A servo motor drives a robot's last wrist axis through a toothed belt of 8M profile, 20 mm wide, and this pulley sits on the motor. From the motor's face, the shaft is 22 mm thick and 38 long, with a 6 mm key and an M8 thread in its end, and the belt runs from 26 to 46 mm. The driven pulley has 45 teeth and a guide lip on the side away from the motor; it should turn about 1.6 times slower, at roughly 124 mm between centres. Expect 23 N m at peak and 4,000 rpm. The yearly need is 1,500.

Twenty-eight teeth give 45 / 28 = 1.61. Their pitch radius is 35.7 mm, so the peak torque pulls the belt with about 645 N. That pull acts 36 mm from the motor's face, still over the 38 mm shaft, so I do without an outer support. The motor's allowed side load, with the belt's tension included, is still to be checked.

C45 turns well and holds a keyway. After turning, the tooth gaps are milled, the keyway is slotted and the piece is blackened. A keyway that stopped in solid metal 3 mm short of the bore's floor would leave the slotting tool no run-out, so a groove 5 mm wide and 29 mm across is first turned in the bore, right at its floor. The bore then grips the shaft only up to 33 mm from the motor's face, 3 mm short of the belt's middle. There the peak pull tips the pulley with 645 N x 3 mm = 1.9 N m, which asks under 200 N of the M8 end screw; it clamps with well over 10 kN. The toothed rim is 22 mm wide, 1 mm more than the belt at each side.

I put a single lip on it, 4 mm high, on the motor's side. In one piece with the rim, it would stand square across the ends of the gaps, where a milling cutter has no room to run out. So the lip is a steel ring of its own, 2 mm thick and 78 mm across, pressed onto the 44 mm hub and staked there once the gaps are milled. The driven pulley guards the other edge, so the belt cannot wander off either way, and it slips on from the open end. The bore is blind: a floor 9 mm thick rests on the shaft's end, and one M8 screw through it holds the pulley.

The model, in CadQuery, ends in the pulley as it is milled, and builds the lip's ring beside it:

```python
"""Twist motor pulley. z = 0 lies on the motor's face, and the shaft points to -z."""

import math
import cadquery as cq

SHAFT, SHAFT_LONG = 22, 38
KEY_WIDE, KEY_HIGH, KEY_DEEP = 6, 6, 3.5  # DIN 6885 width, height, depth in the shaft
END_SCREW_CLEAR = 9  # ISO 273 medium, M8
BELT_PITCH = 8
PULLEY_WIDE = 22
PITCH_LINE, GAP_DEEP, GAP_ROOT, GAP_FLANK, GAP_TIP = 0.686, 3.6, 2.63, 7, 1  # groove H8M of ISO 13050
BELT_FRONT, TEETH = 278, 28
CASE_RIM = 303
COVER_THICK = 12
SLIDE_THICK = 10
WRIST_MOTORS = CASE_RIM + COVER_THICK + SLIDE_THICK
PULLEY_MOUTH = 10
HUB_D = 44
RELIEF_WIDE, RELIEF_D = 5, 29  # groove at the bore's floor, where the slotting tool runs out


def polar(radius, angle):
    return radius * math.cos(math.radians(angle)), radius * math.sin(math.radians(angle))


def rim(teeth):
    return BELT_PITCH * teeth / (2 * math.pi) - PITCH_LINE


def gap_side(teeth):
    """Half a pulley's gap on +x: its points from the root's end to the rim."""
    r, along, across = rim(teeth), cq.Vector(*polar(1, GAP_FLANK)), cq.Vector(*polar(1, GAP_FLANK + 90))
    centre = cq.Vector(r - GAP_DEEP + GAP_ROOT, 0)
    beside = centre + across * (GAP_ROOT + GAP_TIP)
    reach = beside.dot(along)
    eye = beside + along * (math.sqrt(reach**2 + (r - GAP_TIP) ** 2 - beside.Length**2) - reach)
    return [
        centre + across * GAP_ROOT,
        eye - across * GAP_TIP,
        eye + (eye.normalized() - across).normalized() * GAP_TIP,
        eye.normalized() * r,
    ]


def cogged(plane, teeth):
    """Draws a pulley's section on a workplane."""
    r = rim(teeth)
    root, flank, tip, land = gap_side(teeth)

    def place(p, k, side=1):
        return polar(p.Length, side * math.degrees(math.atan2(p.y, p.x)) + 360 * k / teeth)

    plane = plane.moveTo(*place(land, 0, -1))
    for k in range(teeth):
        plane = (
            plane.threePointArc(place(tip, k, -1), place(flank, k, -1))
            .lineTo(*place(root, k, -1))
            .threePointArc(polar(r - GAP_DEEP, 360 * k / teeth), place(root, k))
            .lineTo(*place(flank, k))
            .threePointArc(place(tip, k), place(land, k))
            .threePointArc(polar(r, 360 * (k + 0.5) / teeth), place(land, k + 1, -1))
        )
    return plane.close()


end, r = BELT_FRONT - WRIST_MOTORS, rim(TEETH)
lip, hole = end + PULLEY_WIDE, END_SCREW_CLEAR / 2
relief = RELIEF_WIDE - SHAFT_LONG

# turned blank, 0.5 over the rim
wheel = (
    cq.Workplane("XZ")
    .polyline(
        [
            (hole, end),
            (r - 1, end),
            (r + 0.5, end + 1.5),
            (r + 0.5, lip),
            (HUB_D / 2, lip),
            (HUB_D / 2, -PULLEY_MOUTH - 1),
            (HUB_D / 2 - 1, -PULLEY_MOUTH),
            (SHAFT / 2 + 0.5, -PULLEY_MOUTH),
            (SHAFT / 2, -PULLEY_MOUTH - 0.5),
            (SHAFT / 2, relief),
            (RELIEF_D / 2, relief),
            (RELIEF_D / 2, -SHAFT_LONG),
            (hole, -SHAFT_LONG),
        ]
    )
    .close()
    .revolve(360, (0, 0, 0), (0, 1, 0))
)

# belt teeth
gaps = cogged(cq.Workplane("XY", origin=(0, 0, end)).circle(r + 2), TEETH).extrude(PULLEY_WIDE)
wheel = wheel.cut(gaps)

# keyway, from the axis to its floor
key_top = SHAFT / 2 + KEY_HIGH - KEY_DEEP + 0.3
key_start = 3 - SHAFT_LONG
keyway = cq.Workplane("XY", origin=(0, 0, key_start)).box(
    key_top, KEY_WIDE, -PULLEY_MOUTH - key_start, centered=(False, True, False)
)

result = wheel.cut(keyway)
```
